A fuel tank sits in an aircraft's belly and must come out downward with the cover that closes the opening, once the launch keel below it has been taken off. Design that cover.

Datum: the opening's rear edge at the sill, with x level and forward. The sill runs forward and falls by 4 deg.

- The opening is 364 long with 30 mm corner radii and wraps under the belly from sill to sill. The skin is 1.8 thick; its outer surface is given and must continue flush.
- Three M3 screws on each side enter rails inside the skin, at x 69, 187 and 305, 7 below the sill.
- Two tank supports, 4 thick, are bonded inside at x 36 and 248.
- The filler, in a rubber boot for a 20 mm hole, comes out on the right at x 330, 40 below the sill.
- Tank and fuel weigh 4.4 kg; at 3.8 g that is 164 N.
- Rain, dust and spilt petrol; 30 a year.

The cover continues a doubly curved skin, so I form it like one: ASA sheet over a tool, 1.8 mm thick after forming, then routed, drilled and painted. Petrol attacks ASA, so the paint must stay whole and spills be wiped off. At 30 a year one simple tool is enough.

It is a trough, open upward. The sills lie below the fuselage's widest line, so the sides draw in toward the belly. That lets the piece leave its tool and drop straight down with the tank.

A gap of 0.6 mm runs all round, and the corner radii are 29.4 to keep it even. Six 3.4 mm holes take the M3 screws. Each carries 164 / 6 = 27 N, or 27 / (3 x 1.8) = 5 MPa on the wall. The 20 mm hole on the right is for the filler's boot.

The tank supports, bonded across the inside, also stiffen the trough. But they dam it too: the belly falls forward, by about 18 mm from one support to the other, so without drains leaked petrol and rain would stand behind each. Two 5 mm holes on the centreline, at x 30 and 242, let them out. They end 3.5 mm short of the supports, clear of the glue, and their rims are painted. The engine's cooling inlet lies under the belly in line behind them, and petrol that dripped out in flight could be drawn in over the hot cylinder. So each hole also gets a petrol-proof rubber plug, put in before the engine is started and drawn to drain the trough once it has stopped and cooled. Ahead of the front support the trough drains through the gap at its front edge, which no plug closes, so an aircraft whose tank leaks must not be started.

The model, in CadQuery:

```python
"""Belly hatch. The origin lies at the opening's rear edge, at the sill's height and midway between the sides. x runs forward along the sill, so the part is tipped 4 degrees from the brief's level x."""

import math
import cadquery as cq

SEAM = 0.6  # gap round hatches and covers
POD_ROWS = [(75, 380, 274, 47), (150, 389, 260, 62), (230, 398, 247, 74), (310, 404, 236, 83), (440, 410, 222, 92), (600, 416, 209, 97), (760, 423, 201, 98),
            (900, 427, 197, 96), (1040, 420, 197, 89), (1140, 406, 201, 81), (1240, 384, 209, 69), (1330, 354, 220, 54), (1424, 312, 234, 33)]  # x, top, bottom, half width
FULLNESS, POD_DRAFT = 2.4, 2  # exponent of the sections; degrees
POD_WALL = 1.8
HATCH_SLOPE = 4
HATCH_CORNER = 30
BELLY_REAR, BELLY_LENGTH, BELLY_SILL = 342, 364, 287
BELLY_SCREWS = (411, 529, 647)
BELLY_SCREW_DROP = 7
FILLER_PORT = (672, 224)
FILLER_PORT_D = 20
BELLY_DRAINS, BELLY_DRAIN_D = (372, 584), 5  # just behind the tank's supports; plugged while the engine runs


def sin(degrees):
    return math.sin(math.radians(degrees))


def cos(degrees):
    return math.cos(math.radians(degrees))


def tan(degrees):
    return math.tan(math.radians(degrees))


def steps(a, b, count):
    return [a + (b - a) * k / count for k in range(count + 1)]


def across(v):
    return cq.Vector(v.x, -v.y, v.z)


def flip(place):
    """The same place on the other side of the aircraft."""
    return tuple(across(v) for v in place)


def bore(d, place):
    """A cutter along a place's outward direction, from 5 outside the skin to 6 inside."""
    origin, out = place
    return cq.Solid.makeCylinder(d / 2, 11, origin + out * 5, out * -1)


fair_curve = cq.Edge.makeSpline([cq.Vector(*r[1:]) for r in POD_ROWS], parameters=[r[0] for r in POD_ROWS])


def hull_point(x, angle, inset=0):
    """A point of the left side, angle degrees down from the crown and inset under the surface."""
    def surface(x, a):
        top, bottom, half = fair_curve.positionAt(x, mode="parameter").toTuple()
        reach = (abs(cos(a)) ** FULLNESS + abs(sin(a)) ** FULLNESS) ** (-1 / FULLNESS)
        y = half * reach * sin(a)
        return cq.Vector(x, y, (top + bottom) / 2 + ((top - bottom) / 2 - y * tan(POD_DRAFT)) * reach * cos(a))
    p = surface(x, angle)
    if not inset:
        return p
    n = (surface(x + 0.5, angle) - surface(x - 0.5, angle)).cross(surface(x, min(angle + 0.1, 180)) - surface(x, max(angle - 0.1, 0))).normalized()
    if angle in (0, 180):
        return cq.Vector(x, 0, p.z - inset / n.z)
    return p - cq.Vector(0, n.y, n.z) * (inset / (1 - n.x ** 2))


def hull_line(x, inset, side):
    spots = [hull_point(x, a, inset) for a in steps(0, 180, 18)]
    return cq.Edge.makeSpline([cq.Vector(x, side * p.y, p.z) for p in spots], parameters=list(range(19)))


def hull(x0, x1, inset=0, pitch=34):
    """The solid inside the surface, from x0 to x1."""
    sections = steps(x0, x1, max(3, math.ceil((x1 - x0) / pitch)))
    return cq.Solid.makeLoft([cq.Wire.assembleEdges([hull_line(x, inset, s) for s in (1, -1)]) for x in sections])


def solve(error, low, high):
    for _ in range(30):
        middle = (low + high) / 2
        low, high = (low, middle) if error(low) * error(middle) <= 0 else (middle, high)
    return low


def on_skin(x, z):
    """A place on the left side's skin: its origin and the direction pointing out."""
    a = solve(lambda a: hull_point(x, a).z - z, 0, 180)
    along = hull_point(x + 0.5, a) - hull_point(x - 0.5, a)
    return hull_point(x, a), along.cross(hull_point(x, a + 0.1) - hull_point(x, a - 0.1)).normalized()


def belly_sill(x):
    return BELLY_SILL - (x - BELLY_REAR) * tan(HATCH_SLOPE)


BELLY_SCREW_PLACES = [on_skin(x, belly_sill(x) - BELLY_SCREW_DROP) for x in BELLY_SCREWS]
FILLER = flip(on_skin(*FILLER_PORT))
BELLY_DRAIN_PLACES = [(hull_point(x, 180), cq.Vector(0, 0, -1)) for x in BELLY_DRAINS]

BELLY_HOLES = (
    [(FILLER, FILLER_PORT_D)]
    + [(p, 3.4) for place in BELLY_SCREW_PLACES for p in (place, flip(place))]
    + [(p, BELLY_DRAIN_D) for p in BELLY_DRAIN_PLACES]
)


def belly_opening(gap=0):
    return (
        cq.Workplane("XY", origin=(gap, 0, -110))
        .box(BELLY_LENGTH - 2 * gap, 240, 110 - gap, centered=(False, True, False))
        .edges("|Y and >Z")
        .fillet(HATCH_CORNER - gap)
    )


def make_belly_hatch():
    skin = cq.Workplane(obj=hull(BELLY_REAR - 12, BELLY_REAR + BELLY_LENGTH + 6))
    skin = skin.cut(cq.Workplane(obj=hull(BELLY_REAR - 14, BELLY_REAR + BELLY_LENGTH + 8, POD_WALL)))
    for place, d in BELLY_HOLES:
        skin = skin.cut(cq.Workplane(obj=bore(d, place)))
    return (
        skin.translate((-BELLY_REAR, 0, -BELLY_SILL))
        .rotate((0, 0, 0), (0, 1, 0), -HATCH_SLOPE)
        .intersect(belly_opening(SEAM))
    )


result = make_belly_hatch()
```
